A rocking bogie on a tracked carrier turns up to 12° each way on a fixed 20 mm pin, through two bronze bushes of 25 mm outside diameter that enter 22 mm and have 3 mm flanges. The part between bushes and bogie is welded into two 4 mm side plates, whose inner faces must stand 20 mm either side of the middle; the hangers that hold the pin have their inner faces at ±80 mm. Each bush carries up to 3.4 kN, mud must be kept out by a rubber ring stretched over each end, which suits a 32 mm diameter, the joint is greased, and 1,200 are needed a year.

Welding pulls a bore out of line, so the bushes cannot be fitted to a size made beforehand. I turn the tube with stock in the bore and ream it through to 25 H7 after welding, in one pass, so both seats line up.

The tube is 153 mm long. With the bush flanges it measures 159 mm, which leaves 0.5 mm to each hanger. Its ends are 32 mm for the rubber rings. A 35 mm collar, 40 mm long, gives the side plates a shoulder each and sets their distance without a gauge.

Bending is worst outside the plates: 3.4 kN at 43 mm on a 32 / 25 mm section gives 72 MPa. S235 carries that and welds without preheating. Between the bushes, 109 mm of bore around the pin holds grease.

CAD program (FreeCAD, mm):

```python
"""Pivot tube."""

import FreeCAD as App
import Part
from FreeCAD import Vector

ROCKER_IN = 20
PIVOT_D = 32
PIVOT_HALF = 76.5
BUSH_SEAT = 25


def half_section(*points):
    """The (radius, z) outline of a round piece."""
    corners = [Vector(r, 0, z) for r, z in points]
    return Part.Face(Part.makePolygon(corners + corners[:1]))


def both_ends(*points):
    """The same for a piece that is alike at both ends, from the outline of its upper half."""
    return half_section(*points, *[(r, -z) for r, z in reversed(points)])


stock = 0

r, z, seat = PIVOT_D / 2, PIVOT_HALF, BUSH_SEAT / 2
# reamed through to H7 after welding, for two flanged bushes
section = both_ends((r + 1.5, ROCKER_IN), (r, ROCKER_IN), (r, z - 0.5), (r - 0.5, z), (seat + 0.5, z), (seat - stock, z - 0.5 - stock))

result = section.revolve(Vector(0, 0, 0), Vector(0, 0, 1), 360)
Part.show(result)
```
